This piece closes the rear of a furnace's hollow column, through which the cables run. Fitters must still get at what is inside.

Datum: the column's front face and middle; heights above the bench, in mm.

- The column is 40 deep. Its front is a 3 mm channel, 120 wide, whose legs end 18 behind the datum. A foot plate's upper face is at 15 and the cap's underside at 1,022.
- Two 2 mm webs, outer faces 114 apart, end 35 behind the datum.
- To be reached from behind: M6 bolts with 11 mm washers at x ±38, heights 537 and 837; terminals from 566 to 730; cables entering at height 105; cable ties at 170, 500 and 610.
- Openings get screwed covers.
- A heel stands against the back, up to height 40.
- Loads: 70 N in any direction at 1,025; 22 N m of twist between the base's upper bolts at 160 and the furnace's lower ones at 537.
- Indoor use, 150 a year.

Access wants a large opening and twist wants none, so I put two openings where the work is and leave 354 mm closed between them. There the box encloses about 112 x 37.5 = 4,200 mm², and 22 N m causes only 22,000 / (2 x 4,200 x 2) = 1.3 MPa in a 2 mm wall.

- **Form.** A channel of 2 mm DC01, laser-cut and folded twice. It is 118 mm wide, so its legs lie on the webs' outer faces, and each leg overlaps its web by 7 mm.
- **Upper opening, 92 x 336 mm, from height 519.** It clears the bolts' washers by 2.5 mm at the sides and bares the terminals.
- **Lower opening, 92 x 100 mm, from 65 to 165.** It starts 25 mm above the heel. At its upper edge the push gives 70 x 860 = 60 N m. Over a depth of about 34 mm, the 92 mm² of metal left at the back sees about 19 MPa.
- **Covers.** Four 5.4 mm holes round each opening take M4 clinch nuts, since 2 mm holds barely three turns.

The model, in CadQuery:

```python
"""Column back. The rear channel; a groove is left in each side between its leg and the front one's."""

import cadquery as cq

CLINCH = {3: (4.2, 6.3, 1.5), 4: (5.4, 7.9, 2), 6: (8.7, 11, 4)}  # hole, body, height
FOOT_H = 12
COLUMN_W, COLUMN_D, COLUMN_TOP = 120, 40, 1025
COLUMN_T = 3
COLUMN_BACK_T = 2
COLUMN_BACK_LEG = 12
COLUMN_IN = COLUMN_W / 2 - COLUMN_T
COLUMN_END = COLUMN_TOP - COLUMN_T
HATCH_OPENING = 92
HATCH_LAP = 20
HATCH_R = 6
HATCH_PITCH = 70
ZONE_Z = 687
HALF_H = 336
LOWER_HATCH, UPPER_HATCH = (115, 100), (ZONE_Z, HALF_H)  # middle and height of the opening


def apart(pitch):
    return -pitch / 2, pitch / 2


def hatch_screws(middle, high):
    return [(x, middle + z) for z in apart(high + HATCH_LAP) for x in apart(HATCH_PITCH)]


def block(x, y, r):
    """A block from the legs' ends back to y, with its two rear corners rounded."""
    return (
        cq.Workplane("XY", origin=(0, start, low))
        .box(2 * x, y - start, COLUMN_END - low, centered=(True, False, False))
        .edges("|Z and >Y")
        .fillet(r)
    )


x, start, low = COLUMN_IN + COLUMN_BACK_T, COLUMN_D - COLUMN_BACK_LEG, FOOT_H + COLUMN_T
p = block(x, COLUMN_D, 2 * COLUMN_BACK_T).cut(
    block(x - COLUMN_BACK_T, COLUMN_D - COLUMN_BACK_T, COLUMN_BACK_T)
)

# The section stays closed between base and furnace, where it carries the most
for middle, high in (LOWER_HATCH, UPPER_HATCH):
    opening = (
        cq.Workplane("XZ", origin=(0, COLUMN_D, middle))
        .rect(HATCH_OPENING, high)
        .extrude(4, both=True)
        .edges("|Y")
        .fillet(HATCH_R)
    )
    screws = (
        cq.Workplane("XZ", origin=(0, COLUMN_D, 0))
        .pushPoints(hatch_screws(middle, high))
        .circle(CLINCH[4][0] / 2)
        .extrude(4, both=True)
    )
    p = p.cut(opening).cut(screws)

result = p
```
